This spur gear drives the hollow shaft that bends a robot's wrist.
- It sits on the end of a 35 mm shaft with a 5 mm key, and must not work loose under reversing load.
- Its partner has 26 teeth of module 2, is 18 mm wide and lies 62 mm away. The gear has to line up with it.
- Peak torque on this gear is 37 Nm, at up to 2,800 rpm, in semi-fluid grease.
- With its faces in line with the partner's, there is another gear 6 mm in front and a wall 7 mm behind.
- Quantity: 600 a year.

The distance fixes the tooth count: 2 × 62 / 2 − 26 = 36 teeth. The pitch circle is 72 mm and the outside 76 mm.

At peak the teeth pass 37 / 0.036 = 1,030 N. On 18 mm of width the contact stress is about 650 MPa, again and again at each turn. That calls for hard flanks, so the gear is 16MnCr5, hobbed, case-hardened and ground.

It is a plain disc as wide as its partner. A hub would eat into the small gaps on either side, and 18 mm is enough to seat it squarely on the shaft. The bore is 0.03 mm under 35 mm for a press fit that keeps the gear from rocking, while the key carries the torque. Between the keyway's floor and the tooth roots 13.7 mm of steel remains, so the rim needs no further thought.

The model, in CadQuery:

```python
"""A5 gear."""

import math
import cadquery as cq

LEAD_IN = 0.5
PRESS = 0.03


def ring(outer, inner, z0, z1, chamfer=LEAD_IN):
    return (
        cq.Workplane("XY", origin=(0, 0, z0))
        .circle(outer / 2)
        .circle(inner / 2)
        .extrude(z1 - z0)
        .faces("|Z")
        .edges()
        .chamfer(chamfer)
    )


MODULE = 2
GEAR_W = 18
CENTRE_TEETH = 36
A5_BORE = 35 - PRESS
BACKLASH = 0.06  # of the module, on each gear


def half_tooth(module, teeth, radius):
    """Half the angle that an involute tooth takes at a radius."""
    base = module * teeth / 2 * math.cos(math.radians(20))
    involute = lambda a: math.tan(a) - a
    return (math.pi / 2 - BACKLASH) / teeth + involute(math.radians(20)) - involute(math.acos(min(base / radius, 1)))


def toothed(module, teeth):
    """The outline of a spur gear, with a tooth on +x."""
    pitch = module * teeth / 2
    root, tip = pitch - 1.25 * module, pitch + module + 0.05
    radii = [root + 0.35 * module + k * (tip - root - 0.35 * module) / 4 for k in range(5)]
    flank = [(r, half_tooth(module, teeth, r)) for r in radii]
    foot = (root, min(flank[0][1] + min(0.3, 0.1 + 8 / teeth) * module / root, 0.92 * math.pi / teeth))

    def at(r, a, k):
        angle = a + 2 * math.pi * k / teeth
        return r * math.cos(angle), r * math.sin(angle)

    outline = cq.Workplane("XY").moveTo(*at(*foot, -1))
    for k in range(teeth):
        outline = (
            outline.lineTo(*at(root, -foot[1], k))
            .spline([at(r, -a, k) for r, a in flank], includeCurrent=True)
            .lineTo(*at(*flank[-1], k))
            .spline([at(r, a, k) for r, a in (*flank[-2::-1], foot)], includeCurrent=True)
        )
    return outline.close()


def keyway_depth(d, width):
    """From the axis to the floor of a hub's keyway (DIN 6885)."""
    return round(d) / 2 + {5: 2.3, 6: 2.8, 10: 3.3}[width]


def keyway(d, width, z0, z1):
    return cq.Workplane("XY", origin=(0, 0, z0)).box(
        keyway_depth(d, width), width, z1 - z0, centered=(False, True, False)
    )


module = MODULE
teeth = CENTRE_TEETH
key = 5
width = GEAR_W

blank = ring(module * (teeth + 2), A5_BORE, 0, width)
result = (
    blank
    .intersect(toothed(module, teeth).extrude(width))
    .cut(keyway(A5_BORE, key, 0, width))
)
```
